Under a cart's flat deck, 15 mm above the floor, a flat lithium pack of 55 × 47 × 4.3 mm needs a holder that also takes the scrape when the cart grounds, with up to 36 N. From the pack's middle, M2 threads in the deck lie 9 mm to the rear and 28 mm to each side. A gearbox begins 50 mm to the rear and circuit boards 40 mm ahead, except a corner 29 mm ahead and 23 mm left, which is rounded to a radius of 3 mm. A foam pad squeezed to 0.7 mm lies below. Two 1.4 mm leads leave forward, 16 mm to the right. A balance plug, with a body 10.7 mm wide and a flange of 12.3 × 1.2 × 5.7 mm, must face right, 37.5 mm to the rear, and hold while a charger is plugged in. At least 7 mm must stay clear above the floor. Ten a year.

Height is the tightest limit, so the deck serves as the lid. The pocket is 5 mm deep for pack and pad, with a 2 mm floor below: 7 mm in all, which leaves 8 mm to the ground. Milled acetal slides well and doesn't conduct beside the cells.

A 36 N push in the middle of the floor bends it by up to 0.5 mm, which the pad takes up. Both ends slope at 45° and the corners are cut off, so the tray rides over edges and clears the board.

The pocket leaves 0.5 mm round the pack. At the rear a bay leads the balance wires to the plug, whose flange drops into a slot 1.5 mm wide that holds it against push and pull. The right rear corner is cut back so that the charger's plug can get on. A notch in the front wall passes the main leads, and two lugs take countersunk M2 screws.

CAD program (FreeCAD, mm):

```python
"""Battery tray. It shuts the battery and its balance plug in against the deck, and is the cart's skid; the origin lies in its rim"""

import FreeCAD as App
import Part
from FreeCAD import Vector
import math

SIDES = (1, -1)  # left, right
CLEARANCE = {2: 2.2, 2.5: 2.7, 3: 3.2}
SUNK_HEAD = {2: 4.5, 2.5: 5.6, 3: 6.7}  # ISO 10642
CORNER_R = 2
BATTERY_X, BATTERY = 65, (55, 47, 4.3)
PAD_T, PAD_SQUEEZE = 1, 0.3  # soft foam on the tray's floor: it cushions the cells, keeps them still, and lets them swell
TRAY_FLOOR, TRAY_WALL, TRAY_PLAY = 2, 2, 0.5
TRAY_POCKET = (BATTERY[0] + 2 * TRAY_PLAY, BATTERY[1] + 2 * TRAY_PLAY, BATTERY[2] + PAD_T - PAD_SQUEEZE)
TRAY_H = TRAY_POCKET[2] + TRAY_FLOOR  # its floor is the cart's lowest face
TRAY_ENDS, TRAY_RAMP = (-49, 33), 4  # from the battery's middle; both ends slope at 45 degrees
TRAY_CORNER, TRAY_R = (5.5, 7), 1.8  # the corners are cut off by so much
TRAY_SCREW, TRAY_LUG_W = (56, 28), 6.6
TRAY_NOTCH_Y, TRAY_NOTCH_W, TRAY_NOTCH_DEPTH = -16, 5, 2.5  # for the battery's main lead
BALANCE_AT = (-37.5, -15.2)  # the plug's back, from the battery's middle
BALANCE_BODY = (10.7, 7.5, 4.1)
BALANCE_FLANGE = (12.3, 1.2, 5.7)
BALANCE_SEAT = (13.8, 1.5, 5.8)  # slot that holds the flange both ways
BALANCE_SEAT_Y = BALANCE_AT[1] - BALANCE_FLANGE[1] / 2
BALANCE_FACE_Y = BALANCE_SEAT_Y - BALANCE_SEAT[1] / 2 - 1.5  # outer face of the lips in front of the flange
BALANCE_MOUTH_W = 11
BAY_Y, BAY_W = -8, 8  # way of the balance lead


def pairs(*points):
    """Each point and its twin on the other side."""
    return [(x, side * y) for x, y in points for side in SIDES]


TRAY_SCREWS = pairs(TRAY_SCREW)
TRAY_HOLES = [(x - BATTERY_X, y) for x, y in TRAY_SCREWS]


def upright(shape):
    """The upright edges of a prism."""
    return [e for e in shape.Edges if e.BoundBox.ZLength > 1]


def near(edges, *points):
    """The upright edge next to each point."""
    return [min(edges, key=lambda e: math.hypot(e.CenterOfMass.x - x, e.CenterOfMass.y - y)) for x, y in points]


def slot(start, end, width, depth):
    """Solid slot between two centres, from z = 0 down."""
    a, b = Vector(*start, 0), Vector(*end, 0)
    along = (b - a).normalize() * (width / 2)
    side = Vector(-along.y, along.x, 0)
    wire = Part.Wire([
        Part.LineSegment(a - side, b - side).toShape(),
        Part.Arc(b - side, b + along, b + side).toShape(),
        Part.LineSegment(b + side, a + side).toShape(),
        Part.Arc(a + side, a - along, a - side).toShape(),
    ])
    return Part.Face(wire).extrude(Vector(0, 0, -depth))


def tray_body():
    (rear, front), (cut_x, cut_y) = TRAY_ENDS, TRAY_CORNER
    x, half, back = TRAY_HOLES[0][0], TRAY_POCKET[1] / 2 + TRAY_WALL, -TRAY_POCKET[0] / 2 - TRAY_WALL
    points = [(rear, BALANCE_FACE_Y), (back, BALANCE_FACE_Y), (back, -half), (front - cut_x, -half), (front, cut_y - half),
              (front, half - cut_y), (front - cut_x, half), (rear + cut_x, half), (rear, half - cut_y)]
    outline = Part.makePolygon([Vector(px, py, 0) for px, py in points + points[:1]])
    body = Part.Face(outline).extrude(Vector(0, 0, -TRAY_H))
    body = body.makeFillet(TRAY_R, upright(body))
    body = body.fuse(slot(TRAY_HOLES[1], TRAY_HOLES[0], TRAY_LUG_W, TRAY_H)).removeSplitter()
    corners = pairs(*[(x + side * TRAY_LUG_W / 2, half) for side in SIDES])
    return body.makeFillet(TRAY_R, near(upright(body), *corners))


tray, (length, width, depth), plug_x = tray_body(), TRAY_POCKET, BALANCE_AT[0]

# ramps
for x in TRAY_ENDS:
    ramp = Part.makePolygon([
        Vector(x + dx, -width, -TRAY_H + dz)
        for dx, dz in ((TRAY_RAMP, 0), (0, TRAY_RAMP), (-TRAY_RAMP, 0), (0, -TRAY_RAMP), (TRAY_RAMP, 0))
    ])
    tray = tray.cut(Part.Face(ramp).extrude(Vector(0, 2 * width, 0)))

# the battery's pocket, and the bay for its balance lead
pocket = Part.makeBox(length, width, depth, Vector(-length / 2, -width / 2, -depth))
pocket = pocket.makeFillet(CORNER_R, upright(pocket))
bay = Part.makeBox(-plug_x, BAY_W, depth, Vector(plug_x, BAY_Y - BAY_W / 2, -depth))
mouth_x, mouth_top = plug_x - BALANCE_MOUTH_W / 2, BAY_Y + BAY_W / 2
mouth = Part.makeBox(BALANCE_MOUTH_W, width / 2, depth, Vector(mouth_x, mouth_top - width / 2, -depth))
mouth = mouth.makeFillet(BAY_W / 2, near(upright(mouth), (mouth_x, mouth_top)))
tray = tray.cut(pocket.fuse([bay, mouth]).removeSplitter())

# seat of a plug JST XHP-4
seat_length, seat_width, seat_depth = BALANCE_SEAT
reach = (seat_length - seat_width) / 2
seat = slot((plug_x - reach, BALANCE_SEAT_Y), (plug_x + reach, BALANCE_SEAT_Y), seat_width, seat_depth)
opening = Part.makeBox(BALANCE_MOUTH_W, BALANCE_BODY[1], seat_depth,
                       Vector(mouth_x, BALANCE_SEAT_Y - BALANCE_BODY[1], -seat_depth))
tray = tray.cut(seat.fuse(opening).removeSplitter())

tray = tray.cut(Part.makeBox(length / 2, TRAY_NOTCH_W, TRAY_NOTCH_DEPTH,
                             Vector(length / 4, TRAY_NOTCH_Y - TRAY_NOTCH_W / 2, -TRAY_NOTCH_DEPTH)))

for x, y in TRAY_HOLES:
    bottom = Vector(x, y, -TRAY_H)
    tray = tray.cut(Part.makeCylinder(CLEARANCE[2] / 2, TRAY_H, bottom))
    tray = tray.cut(Part.makeCone(SUNK_HEAD[2] / 2, 0, SUNK_HEAD[2] / 2, bottom))

result = tray.removeSplitter()
Part.show(result)
```
